In a motor stator with twelve separately wound teeth, each side of each coil must be insulated from the iron and from the next coil. The drive puts about 310 V on the winding. Measured from the motor's axis along a tooth, the slot runs from the shoe at 15.6 mm to the yoke at 24.3 mm. The tooth's flank is 2.4 mm off its middle, and the slot's middle plane lies at 15° to it. The finished coil stays 0.55 mm clear of that plane. The iron is 50 mm long; beyond each end an insulating saddle stands 2.8 mm high, its top corners rounded at 0.8 mm. The wire is wound with the slot open, before the teeth are joined. 1,200,000 pieces a year.

One strip of 0.25 mm polyester film does both jobs. It is die cut flat and creased hot at four corners, so it lies along shoe, flank and yoke and leaves two flaps standing open for the winder. After winding, the flaps fold shut over the coil.

Measured from the motor's axis along the slot's middle plane, the outer flap reaches in to 16.5 mm and the inner one out to 19 mm, so they lap by 2.5 mm and leave no bare line toward the next coil. Two layers and two plays of 0.02 mm make 0.54 mm, just inside the 0.55 mm that the coil leaves. Thicker film would take room from the copper.

The strip is 54 mm long, 2 mm past the iron at each end. That lengthens the path from wire to iron, and stops where the saddle's rounding begins.

The model, in CadQuery:

```python
"""Slot liner. It wraps one side of a coil, against the iron and against the next coil; its flaps are folded shut after winding."""

import math
import cadquery as cq

SLOTS, SHEET_T, SHEETS = 12, 0.5, 100
STACK_L = SHEET_T * SHEETS
TOOTH_W = 4.8
SHOE_X = 15.6
YOKE_X = 24.3
LINER_T, LINER_OVER, LINER_PLAY, LAP_X, LAP_L = 0.25, 2, 0.02, 16.5, 2.5  # its two flaps lap over the coil
LINER_L = STACK_L + 2 * LINER_OVER


def tan(degrees):
    return math.tan(math.radians(degrees))


def turn(point, degrees):
    """The point turned about the origin; a corner radius behind it is kept."""
    c, s = math.cos(math.radians(degrees)), math.sin(math.radians(degrees))
    return (point[0] * c - point[1] * s, point[0] * s + point[1] * c, *point[2:])


def prism(corners, length):
    """A prism, centred on XY, through corners (x, y) or (x, y, radius)."""
    body = cq.Workplane("XY").polyline([c[:2] for c in corners]).close().extrude(length / 2, both=True)
    for radius in sorted({c[2] for c in corners if len(c) > 2}):
        spots = [c[:2] for c in corners if c[2:] == (radius,)]
        body = (
            body.edges("|Z")
            .filter(lambda e: any(math.dist((e.Center().x, e.Center().y), p) < 1e-4 for p in spots))
            .fillet(radius)
        )
    return body


HALF_SLOT = 180 / SLOTS


def beside_slot(x, offset):
    """The point at x that lies so far off the middle of the slot beside the tooth on +x."""
    return x, x * tan(HALF_SLOT) - offset / math.cos(math.radians(HALF_SLOT))


def liner_corners(inset):
    """A face of the film, from the inner flap's edge round shoe, tooth and yoke to the outer flap's edge."""
    outer, inner, r = LINER_PLAY + inset, 2 * LINER_PLAY + LINER_T + inset, 2 * LINER_T - inset
    shoe, tooth, yoke = SHOE_X + inset, TOOTH_W / 2 + inset, YOKE_X - inset
    return [
        turn((LAP_X + LAP_L, -inner), HALF_SLOT),
        (*beside_slot(shoe, inner), r),
        (shoe, tooth, r),
        (yoke, tooth, r),
        (*beside_slot(yoke, outer), r),
        turn((LAP_X, -outer), HALF_SLOT),
    ]


result = prism(liner_corners(0) + liner_corners(LINER_T)[::-1], LINER_L)
```
